Design the soft cover for the palm-side grip of some snips, and include a way to hang the tool, 390 g, from a 5 mm hook.

Positions are from the centre bolt and the snips' centre line. The hard polypropylene grip ends about 187 mm behind the bolt. It is about 22 mm thick, its back is some 26 mm off the centre line and its inner face 12 to 13 mm. A guard crosses it at 111 mm. From that guard's crest rearward, the back is recessed 1.3 mm for this part, down to about 20 mm off the centre line. The end is bare and needs covering too.

The opposite grip's inner face lies 12 mm beyond the centre line, and 13 mm near its rear end, and comes up to 6 mm nearer on a full squeeze. Don't touch it. The palm presses with up to 350 N, often in a wet or oily glove. 50,000 a year.

Since the cover has to stay put under a wet palm, I mould it straight onto the hard grip as a second shot of thermoplastic elastomer, about 60 Shore A. It fuses to the polypropylene and needs no glue. The skin is 1.3 mm thick on the back, where it fills the recess flush, and about 3.5 mm at the end. It also covers the rear face of the guard.

The same shot forms the hanging loop, so it costs no extra piece. The loop stands on the inner side near the rear end, where the hand doesn't press. It is 3.6 mm thick with strands about 2.4 mm wide, and its opening passes a round of about 7 mm. The tool's 3.8 N on two strands is only 0.2 MPa.

The loop stops 3 mm short of the centre line. The opposite grip lies 13 mm beyond the line there and comes about 5.5 mm nearer, so the loop stays about 11 mm from it on a full squeeze. Its edges are rounded by 0.9 mm.

The part in CadQuery (millimetres):

```python
"""Palm pad."""

import math
import cadquery as cq

MOUTH_ROW = (92.5, 7.4, 87.7, 24.1, 10.4)
FINGER_ROWS = [(102, 8.9, 101.8, 26.2, 10.7), (106, 9.6, 106, 25.2, 10.8), (114, 10.9, 114, 25.8, 10.9)]
PALM_ROWS = [(99, 8.4, 96, 24.3, 10.4), (104, 9.2, 104, 24.6, 10.5), (106.5, 9.6, 107.8, 25.6, 10.5), (108, 9.9, 108.7, 31, 10.6),
             (109.5, 10.1, 109, 39.3, 10.6), (111, 10.4, 110.5, 41, 10.6), (112.5, 10.6, 112, 39.3, 10.7), (114.5, 10.9, 114.3, 32, 10.8),
             (117, 11.3, 117.5, 27.2, 10.9), (120, 11.8, 120.5, 26.2, 10.9)]
GRIP_ROWS = [(124, 12.3, 124, 26.4, 11), (136, 12.9, 136, 26.8, 11.2), (148, 12.5, 148, 26, 11.1), (160, 11.9, 160, 24.6, 10.9),
             (172, 12.3, 172, 24, 10.7), (180, 13.1, 182, 24.6, 10.7)]
END_ROWS = [(183.8, 13.5, 187.2, 24.9, 10.4), (185.6, 14, 189.5, 24.8, 9.2), (186.6, 14.8, 190.5, 24.2, 7.2), (187.2, 16, 190.7, 23.2, 4.7)]
GRIP_EDGE_R, MOULD_DRAFT, END_DRAFT = 1.8, 1.5, 1
SKIN = 1.3  # thickness of the pads
BOND = 0.02  # the pads are fused to the grips, but drawn this far off them
PALM_LINE = [(110.5, 45, 0), (111.2, 38, 0), (113, 21.8, 8)]  # where the soft pad ends
PAD_LINE = [(134, 21.4, 150), (165, 19.3, 150), (184, 20.4, 3), (182.5, 9, 0), (200, 9, 0), (200, 45, 0)]
LOOP = [(159, 13.5, 0), (184, 0.5, 5.5), (187.6, 16, 0), (185, 16, 0), (182.4, 4, 3), (176, 7.3, 0.8), (176, 13.5, 0)]
LOOP_T, LOOP_R = 3.6, 0.9


def tan(angle):
    return math.tan(math.radians(angle))


def outline(corners, z=0):
    """A closed wire from corners (x, y, radius)."""
    path = cq.Workplane("XY", origin=(0, 0, z))
    points = [cq.Vector(x, y) for x, y, _ in corners]
    for i, (_, _, r) in enumerate(corners):
        p = points[i]
        back = (points[i - 1] - p).normalized()
        ahead = (points[(i + 1) % len(points)] - p).normalized()
        half_angle = back.getAngle(ahead) / 2
        reach = r / math.tan(half_angle)
        start = p + back * reach
        path = path.lineTo(start.x, start.y) if i else path.moveTo(start.x, start.y)
        if r:
            middle = p + (back + ahead).normalized() * (r / math.sin(half_angle) - r)
            end = p + ahead * reach
            path = path.threePointArc((middle.x, middle.y), (end.x, end.y))
    return path.close()


def rung(xi, yi, xb, yb, h, inset=0, tilt=0):
    """A grip's section, from 1 under its middle upward: a flat inner face, a small edge radius and a round back."""
    along = cq.Vector(xb - xi, yb - yi, 0)
    w, h = along.Length - 2 * inset, h - inset + 1
    lean, r = h * tan(MOULD_DRAFT), GRIP_EDGE_R
    origin = cq.Vector(xi, yi, -1) + along.normalized() * inset
    plane = cq.Plane(origin, along, along.cross(cq.Vector(0, 0, 1)))
    return (
        cq.Workplane(plane)
        .transformed(rotate=(tilt, 0, 0))
        .moveTo(w, 0)
        .lineTo(0, 0)
        .lineTo(lean * (h - r) / h, h - r)
        .bezier([(lean, h), (lean + r, h)], includeCurrent=True)
        .bezier([(0.72 * w, h), (w - lean, 0.88 * h), (w, 0)], includeCurrent=True)
        .close()
        .val()
    )


def flowing(rows, inset=0):
    """A loft through sections at the quarters between the rows, so that it doesn't overshoot. The end face has draft."""
    between = [[p + (q - p) * f for p, q in zip(a, b)] for a, b in zip(rows, rows[1:]) for f in (0.25, 0.75)]
    sections = [rung(*row, inset) for row in (rows[0], *between)] + [rung(*rows[-1], inset, -END_DRAFT)]
    return cq.Workplane(obj=cq.Solid.makeLoft(sections))


# The upper half of the grip's outside
upper = cq.Workplane("XY").box(600, 200, 50, centered=(True, True, False))
grip = flowing([MOUTH_ROW] + PALM_ROWS + GRIP_ROWS + END_ROWS).intersect(upper)

# Where the grip is soft: behind the pad's line, and outside the hard core
slant = cq.Vector(-tan(MOULD_DRAFT), -tan(MOULD_DRAFT), 1) * 14
zone = cq.Workplane(
    obj=cq.Solid.extrudeLinear(outline(PALM_LINE + PAD_LINE, -0.5).val(), [], slant)
).cut(flowing([MOUTH_ROW] + FINGER_ROWS + GRIP_ROWS + END_ROWS[:1], SKIN))

body = grip.cut(zone)

hanging_loop = (
    outline(LOOP)
    .extrude(LOOP_T / 2)
    .faces(">Z")
    .edges()
    .filter(lambda edge: edge.Center().y < 13)
    .fillet(LOOP_R)
)

half = grip.intersect(zone.translate((BOND, BOND, 0))).union(hanging_loop.cut(body))

result = half.mirror("XY", union=True)
```
